This piece joins a ball carriage inside a slotted beam to the load above. Heights are from the beam's base, x and y from the slide's centre.

- Carriage: top 32, 34 wide, reference side +y, M4 at 34 x 26.
- Beam: channel 39 wide to 56, slot 28 to 60.
- Load face 72: M5 at 60 x 47; 5 H7 at y ±23.5; 3 H7 at x 8, y -23.5 and at x -8, y 23.5.
- Strip, 37 wide: underside 59.5 at x ±44, 63 at ±28, 68.4 at centre.
- Two ramps: soles 55.5, fingers 14 wide from x 13.2, M3 at 23.5.
- Magnets, 6 x 4: under ramps at x 36.5, y ±5.5; facing each channel wall at 44.
- Deflector pegs, 2.7: x ±38.25, y ±23.5, below 64.
- Cover hooks: x ±25.5, top 62.9, in to y 26.95.
- Flags: M3 at x ±15, height 64.5.
- Buffers: x ±41, height 42.

Loads, singly, taken at the balls, height 17.4: 1800 N down, 600 N sideways, 29.1 N m roll, 31.8 N m pitch or yaw. 3000 yearly.

The load has to pass under the strip and come up outside it. That gives a foot on the carriage, a neck through the slot, a bridge, and two lands that stand up to 72.

At 3000 a year this is a die casting in A380, cored from both sides to a 4 mm web with ribs. The neck is 26 mm wide, 1 mm clear of the slot on each side. The bridge is 56 mm long, so it carries the lands almost out to their M5 threads. It is about 6 mm thick beside the neck at mid-length, and its crown keeps at least 0.6 mm from the strip. Peak stress at 1800 N is estimated at 104 MPa against a yield of 160 MPa, to be tested.

Lands, carriage seat, ramp shelves and hook notches are milled. A shoulder 2.5 mm high lies against the carriage's reference side. Four 8 mm holes through the bridge let a key reach the M4 screws. These are tightened before the carriage enters the beam: inside it, the slot's edge lies only 1 mm outside their centres and blocks the 3 mm key.

The part in FreeCAD (millimetres):

```python
"""Slide."""

import FreeCAD as App
import Part
from FreeCAD import Vector
from math import copysign, cos, radians, sin, tan

END_ROOM = 49  # slide centre to profile end, at either stop
WIDTH = 60
HEIGHT = 60
FACE_Z = 72  # mounting face of the slide
STOCK = 0.3  # left on cast faces that are milled
OPENING_Y = 14
CHANNEL_Y = 19.5
SEAT_Z = 8
STRIP_Z = HEIGHT - 0.5
CARRIAGE_W = 34
CARRIAGE_TOP = SEAT_Z + 24
CARRIAGE_HOLES = (34, 26)
TOE_R, CREST_R, BEND_ANGLE, BEND_FLAT = 35, 75, 20, 6.5  # the arch that the strip takes by itself
TOE_X = (TOE_R + CREST_R) * sin(radians(BEND_ANGLE)) + BEND_FLAT * cos(radians(BEND_ANGLE))
BUFFER_Z = 42
OUTER_DRAFT, INNER_DRAFT, PIN_DRAFT = 1.5, 2.5, 3.5
ROOT_R = 0.8
LAND_Y, LAND_L, LAND_W = 23.5, 68.4, 8.4  # at the foot of the land
MOUNT_X, MOUNT_THREAD, MOUNT_DRILL = 30, 7.5, 8.7  # M5
CENTRING_D, CENTRING_DEPTH = 5, 4.5  # H7, for the centring pins of the payload
PIN_X, PIN_D, PIN_DEPTH = 8, 3, 3  # H7, for a locating pin beside each centring bore
FLAG_X, FLAG_Z, FLAG_THREAD, FLAG_DRILL = 15, 64.5, 5, 6  # M3, for a switch flag
TABLE_Z = HEIGHT + 0.4  # underside of the table; with its draft the lands run 0.6 to 0.8 above the profile, for IP40
NECK_Y, NECK_R, WEB_Y = OPENING_Y - 1, 2.5, 2
FOOT_X, FOOT_Y, FOOT_TOP = 25, CHANNEL_Y - 1, 38.5
DATUM_HEIGHT = 2.5  # of the shoulder for the carriage
SHOULDER_Z = CARRIAGE_TOP - DATUM_HEIGHT  # its edge as milled
SCREW_SEAT_Z, SCREW_SEAT_D = 37, 8
NOSE_X, NOSE_LOW = 41, 35.5  # the ends that meet the buffers
BRIDGE_X, BRIDGE_TOP = 28, 66.5  # it carries the lands out to their threads
BRIDGE_CORE = (21, 17, 2.5)  # across, along and deep: it thins the bridge over the web
BRIDGE_GAP = 0.6  # its crown follows the strip
SLOT_X, SLOT_Y, SLOT_R = 13, 7.2, 4.5  # in each end of the bridge, for the finger of a ramp
SHELF_X, SHELF_Z = BRIDGE_X + ROOT_R, STRIP_Z - 4
RAMP_THREAD, RAMP_DRILL = 5.5, 7  # M3
POCKETS = [(-8.8, 8.8, 35.3, 59, 4), (12.3, 21.7, 37.3, 51.5, 2), (25.3, 37.7, 38.8, 51.5, 2)]  # x0, x1, z0, z1, radius
MAGNET_D, MAGNET_H = 6, 4
MAGNET_SEAT, MAGNET_SEAT_DEPTH = MAGNET_D + 0.2, 1.1
SENSOR_Z, SENSOR_BOSS, SENSOR_DEPTH = 44, 11, MAGNET_H + 0.2
LEDGE_X, LEDGE_Z, LEDGE_W = LAND_L / 2 + 0.4, 64, 7.4
PEG_D = 3
BARB_X, BARB_W, BARB_Z, BARB_GRIP = 25.5, 5, 62.9, 0.75
BARB_TIP = LAND_Y + LAND_W / 2 - BARB_GRIP
CATCH_Y, CATCH_Z, CATCH_D = BARB_TIP - 0.35, BARB_Z + 0.2, 16  # the notch that a barb hooks into
RAMP_SCREW_X, RAMP_MAGNET_X, RAMP_PAIR_Y = 23.5, 36.5, 5.5
SLIDE_L, SLIDE_W, SLIDE_R = 88.5, 59, 6
DEFLECTOR_PEG_X = SLIDE_L / 2 - SLIDE_R
SIDES = (1, -1)
PINS = [(s * PIN_X, -s * LAND_Y) for s in SIDES]


def rounded_polygon(corners, inset=0):
    """A wire through corners (u, v, radius), counterclockwise, drawn in by inset."""
    points = [Vector(u, v, 0) for u, v, radius in corners]
    bends = []
    for i, (u, v, radius) in enumerate(corners):
        before = (points[i] - points[i - 1]).normalize()
        after = (points[(i + 1) % len(points)] - points[i]).normalize()
        way = copysign(1, before.cross(after).z)
        inward = Vector(-before.y - after.y, before.x + after.x, 0)
        corner = points[i] + inward * (inset / (1 + before.dot(after)))
        if radius:
            radius -= way * inset
            half = before.getAngle(after) / 2
            reach = radius * tan(half)
            middle = corner + inward.normalize() * (way * radius * (1 / cos(half) - 1))
            bends.append((corner - before * reach, middle, corner + after * reach))
        else:
            bends.append((corner,))
    edges = []
    for i, bend in enumerate(bends):
        if len(bend) == 3:
            edges.append(Part.Arc(*bend).toShape())
        edges.append(Part.LineSegment(bend[-1], bends[(i + 1) % len(bends)][0]).toShape())
    return Part.Wire(edges)


def rectangle(u0, u1, v0, v1, radius=0):
    """The corners of a rectangle."""
    return [(u1, v0, radius), (u1, v1, radius), (u0, v1, radius), (u0, v0, radius)]


def slot(length, width, inset=0):
    """The wire of a slot along x, drawn in by inset."""
    x, r = (length - width) / 2, width / 2 - inset
    a, b, c, d = Vector(-x, -r, 0), Vector(x, -r, 0), Vector(x, r, 0), Vector(-x, r, 0)
    return Part.Wire([Part.LineSegment(a, b).toShape(), Part.Arc(b, Vector(x + r, 0, 0), c).toShape(),
                      Part.LineSegment(c, d).toShape(), Part.Arc(d, Vector(-x - r, 0, 0), a).toShape()])


def drafted(outline, sizes, height, draft):
    """The prism from z = 0 to height over an outline of these sizes, which shrinks by the draft."""
    end = outline(*sizes, inset=abs(height) * tan(radians(draft)))
    return Part.makeLoft([outline(*sizes), end.translated(Vector(0, 0, height))], True, True)


def mirrored(corners):
    """The corners of a right half, followed by those of the left."""
    return corners + [(-u, v, r) for u, v, r in reversed(corners)]


def across(x, way=1):
    """The plane across the axis at x, seen as (y, z); its normal points along way."""
    return App.Placement(Vector(x, 0, 0), App.Rotation(Vector(0, way, 0), Vector(0, 0, 1), Vector(way, 0, 0), "ZXY"))


def beside(y, way):
    """The plane along the axis at y, seen as (x, z); its normal points along way."""
    return App.Placement(Vector(0, y, 0), App.Rotation(Vector(-way, 0, 0), Vector(0, 0, 1), Vector(0, way, 0), "ZXY"))


def turned(profile):
    """The solid of revolution about z with the profile (radius, z)."""
    points = [Vector(r, 0, z) for r, z in profile]
    return Part.Face(Part.makePolygon(points + points[:1])).revolve(Vector(0, 0, 0), Vector(0, 0, 1), 360)


def blind_hole(d, depth, drill, drill_depth, lead_in):
    """The room of a tapped or reamed hole, from z = 0 down: lead-in, full size, drilled end with its 140 degree point."""
    mouth = [(d / 2 + lead_in, 0), (d / 2, -lead_in)] if lead_in else [(d / 2, 0)]
    step = [(d / 2, -depth), (drill / 2, -depth)]
    return turned([(0, 0)] + mouth + step + [(drill / 2, -drill_depth), (0, -drill_depth - drill / 2 * tan(radians(20)))])


def hump(right):
    """The strip's bends from one toe to right of the slide's centre: (radius of the underside, angle upward, straight that follows)."""
    return [(TOE_R, BEND_ANGLE, BEND_FLAT), (CREST_R, -2 * BEND_ANGLE, BEND_FLAT), (TOE_R, BEND_ANGLE, right - TOE_X)]


def under_strip(above):
    """All that lies under the line so far above the strip's underside, within the slide."""
    start = Vector(-END_ROOM, -WIDTH, STRIP_Z + above)
    point = start + Vector(END_ROOM - TOE_X, 0, 0)
    edges = [Part.LineSegment(start, point).toShape()]
    heading = 0
    for radius, angle, straight in hump(END_ROOM):
        way = copysign(1, angle)
        arm = way * (radius - way * above)
        a, b, c = [radians(heading + turn) for turn in (0, angle / 2, angle)]
        centre = point - Vector(sin(a), 0, -cos(a)) * arm
        middle = centre + Vector(sin(b), 0, -cos(b)) * arm
        end = centre + Vector(sin(c), 0, -cos(c)) * arm
        edges.append(Part.Arc(point, middle, end).toShape())
        point = end + Vector(cos(c), 0, sin(c)) * straight
        edges.append(Part.LineSegment(end, point).toShape())
        heading += angle
    low = [point, Vector(point.x, -WIDTH, BUFFER_Z), Vector(-END_ROOM, -WIDTH, BUFFER_Z), start]
    edges += [Part.LineSegment(p, q).toShape() for p, q in zip(low, low[1:])]
    return Part.Face(Part.Wire(edges)).extrude(Vector(0, 2 * WIDTH, 0))


def under_table():
    """The room beside the neck and under the table, across the axis: it opens outward by the draft."""
    reach = WIDTH
    return rounded_polygon([(NECK_Y, SHELF_Z - 1, 0), (reach, SHELF_Z - 1, 0),
                            (reach, TABLE_Z + (reach - NECK_Y) * tan(radians(OUTER_DRAFT)), 0), (NECK_Y, TABLE_Z, NECK_R)])


def both_ways(corners, amount):
    """The prism over corners (x, z) that goes amount to each side of the axis, with the outer draft."""
    half = drafted(rounded_polygon, (corners,), amount, OUTER_DRAFT)
    left, right = [half.transformed(beside(0, s).toMatrix()) for s in SIDES]
    return left.fuse(right).removeSplitter()


def slide_blank():
    """The slide as cast, without what the dies core out from its sides."""
    shelf, low = SHELF_Z + STOCK, SHOULDER_Z - STOCK - FOOT_Y * tan(radians(OUTER_DRAFT))

    # Table: two lands on a crowned bridge that passes under the strip, with a ledge at each end
    bridge = drafted(rounded_polygon, (rectangle(-BRIDGE_X, BRIDGE_X, -LAND_Y, LAND_Y),), BRIDGE_TOP - shelf, INNER_DRAFT)
    slide = bridge.translated(Vector(0, 0, shelf)).common(under_strip(-BRIDGE_GAP))
    for length, width, top in ((LAND_L, LAND_W, FACE_Z), (2 * DEFLECTOR_PEG_X + LEDGE_W, LEDGE_W, LEDGE_Z)):
        land = drafted(slot, (length, width), top + STOCK - TABLE_Z, OUTER_DRAFT)
        slide = slide.fuse([land.translated(Vector(0, s * LAND_Y, TABLE_Z)) for s in SIDES]).removeSplitter()
    roots = [e for e in slide.Edges
             if abs(abs(e.CenterOfMass.y) - (LAND_Y - LAND_W / 2)) < 0.3 and abs(e.CenterOfMass.x) < BRIDGE_X
             and TABLE_Z + 0.1 < e.CenterOfMass.z < BRIDGE_TOP + 0.01]
    slide = slide.makeFillet(ROOT_R, roots)
    for s in SIDES:
        waist = Part.Face(under_table()).extrude(Vector(0, 0, 2 * SLIDE_L))
        slide = slide.cut(waist.transformed(across(-s * SLIDE_L, s).toMatrix()))
    core = drafted(slot, BRIDGE_CORE[:2], -BRIDGE_CORE[2], 2 * PIN_DRAFT)
    core = core.rotated(Vector(0, 0, 0), Vector(0, 0, 1), 90).translated(Vector(0, 0, BRIDGE_TOP))
    slide = slide.cut(core).removeSplitter()
    rims = [e for e in slide.Edges
            if e.BoundBox.ZLength < 0.1 and abs(e.CenterOfMass.x) < BRIDGE_CORE[1] / 2 + 0.1
            and abs(e.CenterOfMass.y) < BRIDGE_CORE[0] / 2 + 0.1
            and BRIDGE_TOP - BRIDGE_CORE[2] - 0.01 < e.CenterOfMass.z < BRIDGE_TOP + 0.01]
    slide = slide.makeFillet(ROOT_R, rims)

    # Neck, with a shelf for each ramp, and the foot
    neck = both_ways(mirrored([(FOOT_X, CARRIAGE_TOP + 1, 0), (FOOT_X, NOSE_LOW, ROOT_R),
                               (NOSE_X, NOSE_LOW, 2), (NOSE_X, SHELF_Z + 1, 0)]), NECK_Y)
    neck = neck.cut(Part.makeBox(SLIDE_L, WIDTH, 5, Vector(-SLIDE_L / 2, -WIDTH / 2, shelf)))
    slide = slide.fuse(neck).removeSplitter()
    ends = [e for e in slide.Edges
            if abs(abs(e.CenterOfMass.x) - BRIDGE_X) < 0.01 and abs(e.CenterOfMass.z - shelf) < 0.01]
    slide = slide.makeFillet(ROOT_R, ends)
    foot = both_ways(rectangle(-FOOT_X, FOOT_X, low, FOOT_TOP, 1), FOOT_Y)
    return slide.fuse(foot).removeSplitter()


def slide_casting():
    """The slide as it leaves the die: a web with ribs, cored from both sides"""
    slide = slide_blank()
    for s in SIDES:
        outside = beside(s * FOOT_Y, -s).toMatrix()
        for x0, x1, z0, z1, radius in POCKETS:
            for left, right in {(x0, x1), (-x1, -x0)}:
                pocket = drafted(rounded_polygon, (rectangle(left, right, z0, z1, radius),), FOOT_Y - WEB_Y, INNER_DRAFT)
                slide = slide.cut(pocket.transformed(outside))
        # Boss and pocket for the sensor magnet
        boss = Part.makeCone(SENSOR_BOSS / 2, SENSOR_BOSS / 2 - FOOT_Y * tan(radians(OUTER_DRAFT)), FOOT_Y,
                             Vector(0, 0, SENSOR_Z), Vector(0, s, 0))
        slide = slide.fuse(boss).removeSplitter()
        floor = [e for e in slide.Edges
                 if abs(e.BoundBox.YMin - s * WEB_Y) < 0.01 and abs(e.BoundBox.YMax - s * WEB_Y) < 0.01]
        slide = slide.makeFillet(ROOT_R, floor)
        for d, depth, draft in ((MAGNET_D + 1, SENSOR_DEPTH, PIN_DRAFT + 1), (MAGNET_D - 0.8, FOOT_Y - WEB_Y, INNER_DRAFT)):
            slide = slide.cut(Part.makeCone(d / 2, d / 2 - depth * tan(radians(draft)), depth,
                                            Vector(0, s * FOOT_Y, SENSOR_Z), Vector(0, -s, 0)))
    return slide


casting = slide_casting()
mount = blind_hole(5, MOUNT_THREAD, 4.2, MOUNT_DRILL, 0.3)
centring = blind_hole(CENTRING_D, CENTRING_DEPTH, CENTRING_D - 0.2, CENTRING_DEPTH + 0.6, 0.3)
flag = blind_hole(3, FLAG_THREAD, 2.5, FLAG_DRILL, 0)
pin = blind_hole(PIN_D, PIN_DEPTH, PIN_D - 0.1, PIN_DEPTH + 0.6, 0.3)
ramp_thread = blind_hole(3, RAMP_THREAD, 2.5, RAMP_DRILL, 0.3)

slide = casting.common(Part.makeBox(2 * SLIDE_L, 2 * WIDTH, FACE_Z - SHOULDER_Z, Vector(-SLIDE_L, -WIDTH, SHOULDER_Z)))
# The seat on the carriage, with a shoulder against its datum side
slide = slide.cut(Part.makeBox(3 * FOOT_X, 3 * FOOT_Y, 3,
                               Vector(-1.5 * FOOT_X, CARRIAGE_W / 2 - 3 * FOOT_Y, CARRIAGE_TOP - 3)))
# Shelves, slots, ledges and the notches for the cover's barbs are milled with the lands
for x, z in ((SHELF_X, SHELF_Z), (LEDGE_X, LEDGE_Z)):
    for start in (x, -SLIDE_L / 2):
        slide = slide.cut(Part.makeBox(SLIDE_L / 2 - x, SLIDE_W, 1, Vector(start, -SLIDE_W / 2, z)))
slide = slide.removeSplitter()
for left, right in ((SLOT_X, NOSE_X), (-NOSE_X, -SLOT_X)):
    finger = Part.Face(rounded_polygon(rectangle(left, right, -SLOT_Y, SLOT_Y, SLOT_R)))
    slide = slide.cut(finger.extrude(Vector(0, 0, FACE_Z - SHELF_Z)).translated(Vector(0, 0, SHELF_Z)))
catch = Part.Face(slot(BARB_W + CATCH_D, CATCH_D)).extrude(Vector(0, 0, CATCH_Z - HEIGHT))
for i in SIDES:
    for k in SIDES:
        slide = slide.cut(catch.translated(Vector(i * BARB_X, k * (CATCH_Y + CATCH_D / 2), HEIGHT)))
slide = slide.removeSplitter()

screw = turned([(0, 0), (SCREW_SEAT_D / 2, 0), (SCREW_SEAT_D / 2, SCREW_SEAT_Z - FACE_Z), (2.25, SCREW_SEAT_Z - FACE_Z),
                (2.25, SHOULDER_Z - FACE_Z), (0, SHOULDER_Z - FACE_Z)])
magnet_seat = Part.makeCylinder(MAGNET_SEAT / 2, MAGNET_SEAT_DEPTH, Vector(0, 0, -MAGNET_SEAT_DEPTH))
peg = turned([(0, 0), (PEG_D / 2 + 0.3, 0), (PEG_D / 2, -0.3), (PEG_D / 2, HEIGHT - LEDGE_Z), (0, HEIGHT - LEDGE_Z)])
holes = []
for i in SIDES:
    for k in SIDES:
        holes.append(screw.translated(Vector(i * CARRIAGE_HOLES[0] / 2, k * CARRIAGE_HOLES[1] / 2, FACE_Z)))
        holes.append(magnet_seat.translated(Vector(i * RAMP_MAGNET_X, k * RAMP_PAIR_Y, SHELF_Z)))
        holes.append(peg.translated(Vector(i * DEFLECTOR_PEG_X, k * LAND_Y, LEDGE_Z)))
        holes.append(mount.translated(Vector(i * MOUNT_X, k * LAND_Y, FACE_Z)))
    holes.append(ramp_thread.translated(Vector(i * RAMP_SCREW_X, 0, SHELF_Z)))
    holes.append(centring.translated(Vector(0, i * LAND_Y, FACE_Z)))
for x, y in PINS:
    holes.append(pin.translated(Vector(x, y, FACE_Z)))
for s in SIDES:
    flank = beside(s * (LAND_Y + LAND_W / 2), s).toMatrix()
    for k in SIDES:
        holes.append(flag.translated(Vector(k * FLAG_X, FLAG_Z, 0)).transformed(flank))
for hole in holes:
    slide = slide.cut(hole)

result = slide.removeSplitter()
Part.show(result)
```
